- This panel closes one side of a satellite model that people pick up by its sides.
- Datum: centre line x = 0, table z = 0, depth from the frame face it lies on.
- Rails at x = ±41.5 stand 3.5 out from that face. The frame supports the panel only near its top and bottom, with 85.5 open between.
- M2.5 threads at x = ±32.5, z = 10.25 and 103.25.
- Hinge strips cross above z = 106.5. Folded, they and a thin lead each need 14 wide at x = ±23.25, down to z = 102.5, falling away outward.
- Clamps of the folded wing come within 1.7 of the frame face, between z = 78 and 95.
- A 0.6 needle comes from inside at x = 0, z = 12.
- Grip: 10 N on the middle.
- Forty a year, used indoors.

The folded wing's clamps leave 1.7 mm, so the panel is 1.5 mm thick. Phenolic laminate insulates, so a chafed lead can't short on the panel's notch edges. At this thickness 10 N in the middle bends it by about 0.8 mm (82.4 mm wide, 85.5 mm span, 7 GPa).

It is routed to 82.4 x 100 mm, which leaves 0.3 mm beside each rail. Four 2.9 mm holes take the M2.5 screws.

The two strip notches are 14 mm wide and 4 mm deep, with 1.6 mm corners for a small cutter. Their floors are bevelled at 45° toward the outside, as the folded strip runs outward there, and a 0.2 mm land remains at the inner face. The needle hole is only 1 mm on the visible side and opens to 2.6 mm inside, where the needle has to find it.

The model, in build123d:

```python
"""Y wall, drawn flat: x = 0 on the centre line, y = 0 at 56.5 over the table, z = 0 on the frame face and rising outward."""

from build123d import *

HEIGHT = 113.5
MIDDLE = HEIGHT / 2
FOOT = 7
DECK = HEIGHT - FOOT
CORNER_R = 1.6
NOTCH_W, NOTCH_DEPTH = 14, 4  # a folded tape and its lead dip into beam and wall
M25_CLEAR = 2.9
WALL_W, WALL_H, WALL_T, WALL_R = 82.4, 100, 1.5, 1
WALL_Z = DECK - WALL_H / 2
Y_WALL_PITCH = 65
WALL_RISE = 93
BEVEL_LAND = 0.2  # a notch's floor falls outward with the folded tape
PORT_NOTCH_DEPTH = 3  # only for a wall with a USB-C port; not cut in this one
LINE_Z = 12
LINE_HOLE = 1
WALL_FUNNEL = 2.6
TAPE_PITCH = 46.5
TAPE_YS = [-TAPE_PITCH / 2, TAPE_PITCH / 2]
USB_Y = TAPE_YS[1]


def wall_outline(port=False):
    with BuildSketch() as outline:
        RectangleRounded(WALL_W, WALL_H, WALL_R)
        with Locations(*[(x, WALL_H / 2) for x in TAPE_YS]):
            RectangleRounded(NOTCH_W, 2 * NOTCH_DEPTH, CORNER_R, mode=Mode.SUBTRACT)
        if port:
            with Locations((-USB_Y, FOOT - WALL_Z)):
                RectangleRounded(NOTCH_W, 2 * PORT_NOTCH_DEPTH, CORNER_R, mode=Mode.SUBTRACT)
    return outline.sketch


def wall_holes(pitch):
    return [(x * pitch / 2, MIDDLE - WALL_Z + y * WALL_RISE / 2) for x, y in ((-1, -1), (1, -1), (1, 1), (-1, 1))]


pitch = Y_WALL_PITCH
port = False

with BuildPart() as panel:
    extrude(wall_outline(port), WALL_T)
    with BuildSketch(Plane.XY.offset(WALL_T)):
        with Locations(*[(x, WALL_H / 2 - NOTCH_DEPTH + BEVEL_LAND) for x in TAPE_YS]):
            SlotOverall(NOTCH_W, 2 * WALL_T)
    extrude(amount=BEVEL_LAND / 2 - WALL_T, taper=45, mode=Mode.SUBTRACT)
    with Locations(*wall_holes(pitch)):
        Hole(M25_CLEAR / 2)
    with Locations(Location((0, LINE_Z - WALL_Z, 0), (180, 0, 0))):
        CounterSinkHole(LINE_HOLE / 2, WALL_FUNNEL / 2, counter_sink_angle=90)

result = panel.part
```
